First link of a robot thumb, between its roll drive and its root drive. Origin: centre of the roll drive; z runs along the thumb.

1. Roll drive: turns the link about z, by 60°. Hub faces at z = ±6.55; hexagon pin 5 mm across flats, 16.7 long, centred. The housing is 7.4 mm in radius on the -x side; worm and motor fill the +x side.
2. A fixed post stands at z = -9, and a fixed hub 11.1 mm from the roll axis.
3. Root drive: axis parallel to x at z = 38. Hub faces at x = ±7.85; hexagon pin 5 across flats, 20.7 long. Its housing reaches back to z = 29.1.
4. A side cover is screwed to the +x side with two M2, at y = 0, z = 21.5 and 27.
5. Peak torques: roll 2.4 N m, root 3.6 N m, the latter from 39 N at 91 mm beyond the root axis.
6. 100 a year.

Two pins at right angles call for two forks back to back. The root fork is open: cheeks about 2.45 mm thick and 10 high, ending with the pin. 

The roll fork can't be open toward the thumb, as its near cheek is the body of the link. I carry the far cheek on a bridge at the -x side, opposite worm and motor, which makes a hook. The bridge starts 7.8 mm from the axis, 0.4 clear of the housing, and is 2.4 mm thick and 7.6 wide, so its corner turns 0.2 mm inside the fixed hub. The far cheek ends at z = -8.35, 0.65 before the post. It takes up to 39 × 121/15 = 315 N. That bends the bridge with 315 × 14/23 mm³ = 190 MPa and twists it with 315 × 9/12 mm³ = 240 MPa in shear, together about 460 MPa, so the steel must be quenched and tempered.

So slim a hook would be springy in aluminium. 42CrMo4 is three times as stiff, and its hexagons stand up better to reversing torque. I profile it from one side, waist it from the other, then broach both holes.

CAD program (CadQuery, mm):

```python
"""Thumb metacarpal."""

import math
import cadquery as cq

FORK_PLAY = 0.05
HUB_PROUD = 0.05
LEAD_IN = 0.3
SMALL_CORNER = 1.1

PIN_AF, SCREW, CHEEK_R = 5, 2, 5
MEDIUM_HUB = 6 + 0.5 + HUB_PROUD
MEDIUM_GAP = MEDIUM_HUB + FORK_PLAY
MEDIUM_FORK = MEDIUM_HUB + 1.8
LARGE_HUB = 7.1 + 0.7 + HUB_PROUD
LARGE_GAP = LARGE_HUB + FORK_PLAY
LARGE_FORK = LARGE_HUB + 2.5

METACARPAL_L = 38
CORNER = 1.6
METACARPAL_BRIDGE, METACARPAL_HEEL, METACARPAL_NECK_H, METACARPAL_BLOCK, METACARPAL_FLARE = (7.8, 10.2), 4.4, 3.8, 12, 20
THENAR_SCREWS = (21.5, 27)


def belt(plane, *circles):
    """The outline of a belt that runs counter-clockwise round circles (u, v, radius); a negative radius is an inside corner, 0 a sharp one."""
    runs = []
    for (u0, v0, r0), (u1, v1, r1) in zip(circles, circles[1:] + circles[:1]):
        heading = math.atan2(v1 - v0, u1 - u0) - math.asin((r1 - r0) / math.hypot(u1 - u0, v1 - v0))
        out_u, out_v = math.sin(heading), -math.cos(heading)
        runs.append(((u0 + out_u * r0, v0 + out_v * r0), (u1 + out_u * r1, v1 + out_v * r1)))
    outline = cq.Workplane(plane).moveTo(*runs[0][0])
    for (_, end), (following, _) in zip(runs, runs[1:] + runs[:1]):
        outline = outline.lineTo(*end)
        if math.dist(end, following) > 1e-6:
            outline = outline.tangentArcPoint(following, relative=False)
    return outline.close()


def mirrored(plane, *circles):
    """A belt that is symmetric about v, from the circles of its right half, bottom to top."""
    return belt(plane, *circles, *((-u, v, r) for u, v, r in reversed(circles) if u))


def hexagon(plane, flats):
    return plane.polygon(6, 2 * flats / math.sqrt(3))


def lead_in(d, at, inward):
    """The chamfer of a hole that opens at a point and runs inward from there."""
    return cq.Solid.makeCone(d / 2 + LEAD_IN, d / 2, LEAD_IN, cq.Vector(*at), cq.Vector(*inward))


def metacarpal_plan():
    """A hook round the roll module, flaring into the fork of the thumb's root joint."""
    r = SMALL_CORNER
    inner, outer = METACARPAL_BRIDGE
    heel, end, wide = METACARPAL_HEEL, METACARPAL_L + CHEEK_R, 2 * CORNER
    return belt(
        "XZ",
        (CORNER - outer, CORNER - MEDIUM_FORK, CORNER),
        (heel, -MEDIUM_FORK, 0),
        (heel, -MEDIUM_GAP, 0),
        (r - inner, r - MEDIUM_GAP, -r),
        (r - inner, MEDIUM_GAP - r, -r),
        (heel, MEDIUM_GAP, 0),
        (heel + wide, MEDIUM_FORK + 1, -wide),
        (LARGE_FORK - wide, METACARPAL_FLARE, wide),
        (LARGE_FORK, end, 0),
        (LARGE_GAP, end, 0),
        (LARGE_GAP - wide, METACARPAL_FLARE + 1, -wide),
        (0, METACARPAL_BLOCK + wide, -wide),
        (wide - LARGE_GAP, METACARPAL_FLARE + 1, -wide),
        (-LARGE_GAP, end, 0),
        (-LARGE_FORK, end, 0),
        (wide - LARGE_FORK, METACARPAL_FLARE, wide),
        (-wide - outer, MEDIUM_FORK, -wide),
    )


def metacarpal_side():
    wide = 4 * CORNER
    return mirrored(
        "YZ",
        (METACARPAL_NECK_H, -MEDIUM_FORK - 1, 0),
        (METACARPAL_NECK_H + wide, MEDIUM_FORK, -wide),
        (CHEEK_R - wide, METACARPAL_FLARE - 2, wide),
        (0, METACARPAL_L, CHEEK_R),
    )


link = metacarpal_plan().extrude(40, both=True).intersect(metacarpal_side().extrude(40, both=True))

# the roll joint's hexagon pin, along z
roll_pin = hexagon(cq.Workplane("XY", origin=(0, 0, -MEDIUM_FORK)), PIN_AF).extrude(MEDIUM_FORK + METACARPAL_FLARE)
link = link.cut(roll_pin).cut(lead_in(PIN_AF, (0, 0, -MEDIUM_FORK), (0, 0, 1)))

# the root joint's hexagon pin, along x
root_pin = hexagon(cq.Workplane("YZ", origin=(0, 0, METACARPAL_L)), PIN_AF).extrude(LARGE_FORK, both=True)
link = link.cut(root_pin)
for side in (-1, 1):
    link = link.cut(lead_in(PIN_AF, (side * LARGE_FORK, 0, METACARPAL_L), (-side, 0, 0)))

thenar_holes = (
    cq.Workplane("YZ")
    .pushPoints([(0, z) for z in THENAR_SCREWS])
    .circle(SCREW / 2)
    .extrude(2 * LARGE_FORK)
)
link = link.cut(thenar_holes)

result = link
```
